This control flap hangs behind the right panel of a small aircraft's V-tail. The datum is the hinge line, in the panel's top face, at its root. The fixed panel is 5 mm thick, ends square 0.3 mm ahead of the hinge line and runs 158 mm out. Its top face meets that of the left panel at the root, each rising at 35° above level, and a mirrored flap works on that side. Both may go up 25° together, or down 25°, and mustn't touch. The hinge is tape along the top face. A 1 mm thick control horn needs a seat 30 mm out from the root, from 6 to 18 mm behind the hinge line. Give it at least 6,000 mm² of area, for speeds up to 8 m/s, and as little mass as possible. Ten needed yearly.

Mass at the tail is the first concern, so the flap is routed from 5 mm EPP sheet of 25 kg/m³. At about 6,600 mm² it weighs under a gram.

It is 48 mm deep from the hinge line and runs to the panel's tip. The root edge is cut back, from 4 mm out at the hinge to 34 mm out at the trailing edge. This is needed because a flap on a V swings inwards as it rises: at 25° the trailing edge moves 48 sin 25° × sin 35° = 12 mm towards the other flap. A square root would collide there.

The front edge keeps a 0.5 mm land at the top for the tape, then slopes back at 30° to the underside. With the flap 25° down, the lower corner still clears the panel by about 0.8 mm.

A slot 1.1 mm wide goes right through for the horn, so its glue has the full thickness of foam.

The model, in build123d:

```python
"""Right flap."""

from math import radians, tan
from build123d import *

GLUE = 0.1  # play of a glued seat
LEFT, RIGHT = -1, 1
PLY_T = 1
TAIL_T = 5
TAIL_SPAN = 158
HINGE_X, HINGE_GAP, FLAP_END, FLAP_ROOT, FLAP_CORNER = 106, 0.6, 154, 4, 34
FLAP_BEVEL = 30
FLAP_LAND = 0.5
HORN_Y = 30
HORN_FROM = 6
HORN_L = 12


def flap_outline(side):
    """The origin lies on the hinge line, at the panel's root."""
    front, chord = HINGE_GAP / 2, FLAP_END - HINGE_X
    with BuildSketch() as outline:
        Polygon((front, FLAP_ROOT), (chord, FLAP_CORNER), (chord, TAIL_SPAN), (front, TAIL_SPAN), align=None)
        with Locations((HORN_FROM + HORN_L / 2, HORN_Y)):
            SlotCenterToCenter(HORN_L, PLY_T + GLUE, mode=Mode.SUBTRACT)
        if side == LEFT:
            mirror(about=Plane.XZ, mode=Mode.REPLACE)
    return outline.sketch


side = RIGHT

front, bevel = HINGE_GAP / 2, (TAIL_T - FLAP_LAND) * tan(radians(FLAP_BEVEL))
with BuildPart() as part:
    extrude(flap_outline(side), amount=TAIL_T, dir=(0, 0, -1))
    with BuildSketch(Plane.XZ):
        Polygon((front, -FLAP_LAND), (front, -TAIL_T), (front + bevel, -TAIL_T), align=None)
    extrude(amount=TAIL_SPAN, both=True, mode=Mode.SUBTRACT)

result = part.part
```
